Keep spilt resist and solvent out of a spin coater's upper bearing. This fixed cup sits round the shaft, under the spinning chuck hub. Heights are from the bearing cap on which it stands.

- Bearing cap: bore 22; three M3 threads on an 84 mm circle, from 30°; four screw heads, 7 across and 4 high, on the same circle at 45°.
- Shaft: 11.4 mm, 7,000 rpm.
- Hub: skirt bore 25, down to 17; inner boss 15 across, down to 19; ceiling between them at 25.
- Well that catches spills: 60 mm hole, underside at 11, floor at 12. A foam ring, 72 × 56 and 6 thick, seals it to the cup and should be squeezed to 4.

If the drain blocks, liquid can stand at 23.3, and it mustn't reach the shaft. The cup's screws must stay dry. It meets photoresist, PGMEA and isopropanol. 150 a year.

Liquid can stand at 23.3 mm and the hub's ceiling is at 25, so the guard tube ends at 24. That is 0.7 mm above the liquid and 1 mm below the hub.

The tube is 22 mm outside and 18 inside at its mouth, which leaves 1.5 mm to skirt and boss. Below the mouth the bore narrows to 13 mm, 0.8 mm clear of the shaft.

From the tube a roof falls outwards by 2.5 mm over 17, so drips run off into the well. Its 56 mm rim ends at 13, 1 mm above the well's floor. The foam lies round it on a ledge at 7, which gives the squeeze to 4 mm. The screws stand outside the foam, in a 96 mm flange with holes round the other screws' heads.

The cup is turned from acetal, with pilot, flange and bore in one chucking to centre it on the shaft. Acetal should stand these solvents, but needs a soak test.

The part in FreeCAD (millimetres):

```python
"""Guard cup. Guard tube that reaches up into the hub, higher than liquid can stand if the drain blocks, and a roof that sheds spills into the well.
Its screws stand in the flange, on the dry side of the well's gasket. Origin: the flange's underside, which stands on the bearing cap."""

import FreeCAD as App
import Part
from FreeCAD import Vector
from math import cos, radians, sin

CLEAR = {2.5: 2.9, 3: 3.4, 4: 4.5, 5: 5.5, 6: 6.6}
COUNTERBORE = {4: 8}
EDGE = 0.5  # chamfer on turned edges
TOP_CAP_D = 96
MOUNT_PCD = 84
CAP_BORE = 22
CUP_D, CUP_H, CUP_FLANGE_T, CUP_SEAT_H, CUP_RIM_D, CUP_PILOT_L = 74, 24, 4, 7, 56, 2
CUP_RIM_H, CUP_ROOF_H = 13, 15.5  # the roof falls from the guard tube to the rim, which stands over the well's floor
GUARD_D, GUARD_MOUTH_D, GUARD_MOUTH_L, GUARD_BORE, CUP_PILOT_D = 22, 18, 6, 13, CAP_BORE - 0.1


def circle_of(pcd, count, start=0):
    return [(pcd / 2 * cos(radians(start + 360 * k / count)), pcd / 2 * sin(radians(start + 360 * k / count))) for k in range(count)]


MOUNT_SCREWS = circle_of(MOUNT_PCD, 4, 45)
CUP_SCREWS = circle_of(MOUNT_PCD, 3, 30)


def outline(points):
    """A closed outline; on XZ it is the half section (radius, height) of a turned piece."""
    corners = [Vector(x, 0, z) for x, z in points]
    return Part.Face(Part.makePolygon(corners + corners[:1]))


def drill(piece, places, d, depth):
    """Holes from each place down into the piece."""
    return piece.cut([Part.makeCylinder(d / 2, depth, place, Vector(0, 0, -1)) for place in places])


flange, r, rim, pilot, tube, mouth, bore = (d / 2 for d in (TOP_CAP_D, CUP_D, CUP_RIM_D, CUP_PILOT_D, GUARD_D, GUARD_MOUTH_D, GUARD_BORE))
cup = outline([(bore, -CUP_PILOT_L), (pilot - EDGE, -CUP_PILOT_L), (pilot, EDGE - CUP_PILOT_L), (pilot, 0), (flange, 0),
               (flange, CUP_FLANGE_T), (r, CUP_FLANGE_T), (r, CUP_SEAT_H), (rim, CUP_SEAT_H), (rim, CUP_RIM_H), (tube, CUP_ROOF_H),
               (tube, CUP_H), (mouth, CUP_H), (mouth, CUP_H - GUARD_MOUTH_L), (bore, CUP_H - GUARD_MOUTH_L)]).revolve(Vector(0, 0, 0), Vector(0, 0, 1), 360)
cup = drill(cup, [Vector(x, y, CUP_FLANGE_T) for x, y in CUP_SCREWS], CLEAR[3], CUP_FLANGE_T)
cup = drill(cup, [Vector(x, y, CUP_FLANGE_T) for x, y in MOUNT_SCREWS], COUNTERBORE[4], CUP_FLANGE_T)  # round the heads of the spindle's screws

result = cup
Part.show(result)
```
